- Free-running wheel for a 41.5 g toy airplane that takes off from smooth floors and tarmac. Two each, so 200,000 a year.
- Axle: plain steel wire, 1.0 mm across, straight for 7.3 mm from the last bend to its tip.
- A pressed cap, 3 mm across, covers the outer 3.6 mm of the axle and keeps the wheel on. The bend keeps it from moving inwards.
- Rolling: up to 7 m/s for a few seconds, 0.2 N on each wheel.
- Landing: 3.4 N upwards at the rim.
- Dust and wet grass; no lubrication.
- As light as is sensible.

The axle leaves 3.7 mm between bend and cap, so the hub is 3.5 long and has at least 0.2 of end play. A hub this long for its 1.2 bore keeps the wheel upright on plain wire, and the 0.2 of clearance lets dust pass.

At 15 mm across the wheel turns about 150 times a second at 7 m/s. The bore then slides at only 0.56 m/s under 0.2 N, which bare ABS on steel stands for a few seconds. In a landing 3.4 N on roughly 3 mm² of bore is 1.1 MPa.

To save weight the rim is a ring 1.5 thick and 1.8 wide, joined to the 3.2 mm hub by three spokes about 1.2 square. Small fillets ease the corners where they meet. The shape is the same on both sides of its middle plane, so the injection mould parts there, a pin forms the bore, and one wheel fits left and right.

CAD program (build123d, mm):

```python
"""Wheel."""

from build123d import *

ROOT_R = 0.25
WHEEL_D, WHEEL_RIM, WHEEL_WIDE, WHEEL_HUB, WHEEL_BORE, SPOKES, SPOKE = 15, 1.5, 1.8, (3.2, 3.5), 1.2, 3, 1.2

with BuildPart() as wheel:
    with BuildSketch(Plane.XZ):
        with Locations(((WHEEL_D - WHEEL_RIM) / 2, 0)):
            RectangleRounded(WHEEL_RIM, WHEEL_WIDE, 0.6)
        with Locations((WHEEL_BORE / 2, 0)):
            hub = Rectangle((WHEEL_HUB[0] - WHEEL_BORE) / 2, WHEEL_HUB[1], align=(Align.MIN, Align.CENTER), mode=Mode.PRIVATE)
        add(hub.face().chamfer_2d(0.25, 0.25, hub.face().vertices()))
    revolve(axis=Axis.Z)
    with PolarLocations(WHEEL_HUB[0] / 2 - 0.4, SPOKES, 90):
        Box((WHEEL_D - WHEEL_RIM - WHEEL_HUB[0]) / 2 + 0.4, SPOKE, SPOKE - 0.1, align=(Align.MIN, Align.CENTER, Align.CENTER))
    fillet(wheel.edges(Select.NEW), ROOT_R)

result = wheel.part
```
